Design a hand-turned cap for the steel filler neck of a small oil tank.

Datum is the neck's top face. The neck has an M25 × 1.5 outside thread. On its top lies a strainer flange, 23 mm across and 1.5 mm thick, which the cap has to hold down. A lock nut on the same thread has its upper face 7.5 mm below the datum, and the cap must stay clear of it. The nearest other part is 21 mm from the neck's axis.

The pump draws 2.6 cm³ of oil in about 10 s. In the same return stroke the spring side of its air cylinder, which breathes into the tank, takes in 22 cm³ of air; the next working stroke pushes that out again. All this air must pass through the cap. There is no pressure in the tank. Fingers may be oily. Mineral oil, indoors, −5 to 40 °C; 1,500 caps a year.

Polypropylene stands mineral oil, and moulding gives thread and grip in one shot, which repays a small tool at 1,500 a year. The thread needs an unscrewing core.

The flat inner face presses on the strainer's flange, 1.5 mm above the neck. The skirt reaches 8 mm down from it and stops 1 mm above the lock nut, with about four turns engaged, counting the neck's chamfered one.

The cap is 31 mm across at the rim. Eighteen shallow flutes give oily fingers a hold. Top and skirt are between about 2.3 and 3 mm thick, so they cool evenly; the outside has 1° of draft, and the upper edge and inner corner are rounded.

A 1.5 mm hole in the middle lets the tank breathe. For 2.6 + 22 = 24.6 cm³ in 10 s the air moves at only about 1.4 m/s, so no vacuum builds up. Even a working stroke of 1 s pushes its 22 cm³ out at about 12 m/s, which takes less than 3 mbar.

The part in build123d (millimetres):

```python
"""Filler cap. Vented screw cap; z = 0 is the inner face, which holds the strainer down."""

from build123d import *

M25 = (25, 1.5)
CAP_D = 31
CAP_H = 10.5
CAP_T = 2.5
CAP_FLUTES = 18
CAP_VENT = 1.5
UP, DOWN = (Align.CENTER, Align.CENTER, Align.MIN), (Align.CENTER, Align.CENTER, Align.MAX)

with BuildPart() as cap:
    with BuildSketch(Plane.XY.offset(CAP_T - CAP_H)):
        Circle(CAP_D / 2)
    extrude(amount=CAP_H, taper=1)
    fillet(cap.edges().group_by(Axis.Z)[-1], CAP_T)
    Cylinder(M25[0] / 2, CAP_H, align=DOWN, mode=Mode.SUBTRACT)
    fillet(cap.edges(Select.LAST).group_by(Axis.Z)[-1], 0.8)
    with Locations((0, 0, CAP_T - CAP_H)), PolarLocations(CAP_D / 2 + 1, CAP_FLUTES, 180 / CAP_FLUTES):
        Cone(1.5, 1.8, CAP_H, align=UP, mode=Mode.SUBTRACT)
    Hole(CAP_VENT / 2)

result = cap.part
```
